Each 10 Gb/s port needs a metal shield that guides a plug-in module, holds it and connects it to the front panel. Twelve per router, 240,000 a year. Millimetres from the mouth's centre on the board's top; y runs back.

- Inside 14 x 8.95 for SFP modules, which end at y 47.5.
- A post under the module, at y 2.5, must be caught. It pushes the catch down 0.65 on entry; the module's lever pushes it 0.3 further to free it. The module should then move out a little.
- The board is notched 7.2 wide below the catch, back to y 12.3.
- Connector: 11.2 wide, 5.4 high, y 38.4 to 47.6, with solder pads in front of it.
- Board holes Ø1.05: x -7.125 at y 21.6 and 41.6; x 7.125 at y 16.6, 26.6, 36.6 and 46.6.
- Panel opening 15.2 x 10.15, from y 0.3 to 1.3; below the catch it is notched 6.4 wide, down to 1.8 under the board's top.
- A Ø1.6 peg enters the roof at y 20.
- No solder.

Everything here springs or folds, so I make it from one blank of 0.25 mm nickel silver in a progressive die, fold it round a mandrel and plate it with nickel.

The catch is a tab 5.6 mm wide, slit free back to y 12, with a window for the post. Pushed down 0.65 mm it takes about 2 N and bends at some 340 MPa. On release, at 0.95 mm, that nears 500 MPa, so the strip's temper matters and lasting set must be tested.

Two arms on the rear flap lean forward above the connector to y 46.8, so a seated module bends them and they push it out once freed. The floor stops at y 36, clear of the pads.

Split pins 1.25 mm wide squeeze into the 1.05 mm holes. At the mouth, slits make fingers. Some press on the module; others' dimples stand out 0.4 to 0.5 mm, more than the 0.35 mm gap to the panel.

The part in CadQuery (millimetres):

```python
"""SFP cage."""

import math

import cadquery as cq

BAY_W, BAY_H, BAY_L, CAGE_T = 14, 8.95, 48.8, 0.25
CAGE_W, CAGE_H = BAY_W + 2 * CAGE_T, BAY_H + 2 * CAGE_T
PIN_W = 1.25
PIN_L = 2.8
PIN_X = (CAGE_W - CAGE_T) / 2
CAGE_PINS = [(-PIN_X, y) for y in (21.6, 41.6)] + [(PIN_X, y) for y in (16.6, 26.6, 36.6, 46.6)]  # fewer than the standard's
FINGER, SLIT, FINGER_L = 2.2, 0.4, 10
LATCH_W = 5.6
LATCH_L = 12
CATCH_Y, FLOOR_L = 2.35, 36  # the tab's window begins just ahead of a module's post, which stops at 2.5; the floor ends clear of the connector's pads
KICK_X, KICK_W, KICK_Y, KICK_Z = 3.2, 3, 46.8, (1.5, 5.8, 7.8)  # kick-out arms: a module ends at 47.5; heights of root, knee and tip
ROOF_PEG_Y = 20
PEG_HOLE = 1.8


def across(y):
    """The upright plane at y; it faces the front."""
    return cq.Workplane("XZ", origin=(0, y, 0))


def along(x):
    """The upright plane at x; it faces right."""
    return cq.Workplane("YZ", origin=(x, 0, 0))


def block(x0, x1, y0, y1, z0, z1):
    return cq.Workplane(origin=(x0, y0, z0)).box(x1 - x0, y1 - y0, z1 - z0, centered=False)


def bent(plane, path, width, t, r):
    """A strip of sheet whose middle follows path in plane."""
    outline = plane
    for way in (path, path[::-1]):  # out along one side of the sheet, back along the other
        points = [cq.Vector(*p) for p in way]
        normals = [cq.Vector(a.y - b.y, b.x - a.x).normalized() for a, b in zip(points, points[1:])]
        start = points[0] + normals[0] * (t / 2)
        end = points[-1] + normals[-1] * (t / 2)
        go = outline.moveTo if way is path else outline.lineTo
        outline = go(start.x, start.y)
        for corner, m, n in zip(points[1:], normals, normals[1:]):
            turn = math.copysign(1, m.cross(n).z)
            centre = corner + (m + n) * (turn * (r + t / 2) / (1 + m.dot(n)))
            arm = turn * (r + t / 2) - t / 2
            a, b, c = [centre - v * arm for v in (m, (m + n).normalized(), n)]
            outline = outline.lineTo(a.x, a.y).threePointArc(b, c)
        outline = outline.lineTo(end.x, end.y)
    return outline.close().extrude(width)


def dimple(d, h, seat, way):
    return cq.Solid.makeCone(d / 2 + h, d / 2, h, seat, way)


def cage_shell():
    """One folded blank: roof, walls, floor with latch tab and clasps, rear flap with kick-out arms, and pins. The mouth is at y = 0."""
    t, mid, edge, (root, knee, tip) = CAGE_T, CAGE_T / 2, CAGE_W / 2, KICK_Z
    clasps, top, slit = (12.6, 31.6), CAGE_H - mid, (LATCH_W + SLIT) / 2
    pin = [(0.45, 1), (0.45, 0), (PIN_W / 2, -0.5), (PIN_W / 2, -1.2), (0.25, -PIN_L)]

    cage = bent(across(0), [(PIN_X, 0), (PIN_X, top), (-PIN_X, top), (-PIN_X, mid), (edge - t - 0.1, mid)], t - BAY_L, t, t)
    cage = cage.cut(block(-edge, edge - t, FLOOR_L, BAY_L, 0, 2 * t))  # open for the connector
    cage = cage.union(bent(along(t - BAY_W / 2), [(BAY_L - 1, top), (BAY_L + mid, top), (BAY_L + mid, t)], BAY_W - 2 * t, t, t))
    for x in (-KICK_X, KICK_X):  # they spring together with the free flap, and push an unlatched module out
        cage = cage.cut(block(x - KICK_W / 2 - SLIT, x + KICK_W / 2 + SLIT, BAY_L - 2 * t, BAY_L + t, root, CAGE_H))
        cage = cage.union(bent(along(x - KICK_W / 2), [(BAY_L + mid, root), (BAY_L + mid, knee), (KICK_Y, tip)], KICK_W, t, t))
    for y in clasps:  # they close the floor round the right wall
        cage = cage.cut(block(edge - t, edge, y - 2, y + 2, 0, 3 * t))
        cage = cage.union(bent(across(y + 1.5), [(edge - 1, mid), (edge + mid + 0.05, mid), (edge + mid + 0.05, 2.5)], 3, t, t))
    for x, y in CAGE_PINS:
        if x < 0:  # between the floor's two flaps, and behind them
            cage = cage.cut(block(-edge, edge - t, y - 1, y + 1, 0, 2 * t))
        cage = cage.union(
            cq.Workplane("YZ", origin=(x - mid, y, 0))
            .polyline([(-u, v) for u, v in pin] + pin[::-1]).close()
            .moveTo(0, -1.9 / 2).rect(SLIT, 1.9)
            .extrude(t)
        )
    cage = cage.cut(block(-slit, slit, 0, 2, 0, t))
    for x in (-slit, slit):
        cage = cage.cut(block(x - SLIT / 2, x + SLIT / 2, 0, LATCH_L, 0, t))
    cage = cage.union(bent(along(-LATCH_W / 2), [(-0.5, -0.6), (0.9, mid), (2.5, mid)], LATCH_W, t, t))  # latch tab with its lead-in
    cage = cage.cut(  # the module's post drops in here
        cq.Workplane()
        .polyline([(-1.5, CATCH_Y), (1.5, CATCH_Y), (1.5, 3.4), (0.4, 5.8), (-0.4, 5.8), (-1.5, 3.4)]).close()
        .extrude(t)
    )
    # slits between the EMI fingers
    cage = cage.cut(
        cq.Workplane("YZ", origin=(-edge, FINGER_L / 2, CAGE_H / 2))
        .rarray(1, FINGER, 1, 4).rect(FINGER_L, SLIT).extrude(CAGE_W)
    )
    cage = cage.cut(
        cq.Workplane(origin=(0, FINGER_L / 2, CAGE_H - t))
        .rarray(FINGER, 1, 6, 1).rect(SLIT, FINGER_L).extrude(2 * t)
    )
    return (
        cage.copyWorkplane(cq.Workplane(origin=(0, 0, CAGE_H)))
        .pushPoints([(0, ROOF_PEG_Y + 10 * k) for k in range(3)])
        .hole(PEG_HOLE, t)
    )


DIMPLE, DIMPLE_Y, DIMPLE_TOP, DIMPLE_OUT, DIMPLE_IN = 0.4, 0.9, 0.5, 0.4, 0.3
# seat, direction and height of each
DIMPLES = [(cq.Vector((k - 2) * FINGER, DIMPLE_Y, CAGE_H), cq.Vector(0, 0, 1), DIMPLE_TOP) for k in range(5)]
DIMPLES += [(cq.Vector(s * (BAY_W + LATCH_W) / 4, DIMPLE_Y, 0), cq.Vector(0, 0, -1), DIMPLE_OUT) for s in (-1, 1)]
DIMPLES += [(cq.Vector(s * width / 2, DIMPLE_Y, CAGE_H / 2 + k * FINGER), cq.Vector(s * way, 0, 0), h)
            for s in (-1, 1) for k, width, way, h in ((-1, BAY_W, -1, DIMPLE_IN), (0, CAGE_W, 1, DIMPLE_OUT), (1, BAY_W, -1, DIMPLE_IN))]

cage = cage_shell()
for seat, way, h in DIMPLES:
    cage = cage.union(dimple(DIMPLE, h, seat, way))
for seat, way, h in DIMPLES:
    cage = cage.cut(dimple(DIMPLE, h, seat - way * CAGE_T, way))

result = cage
```
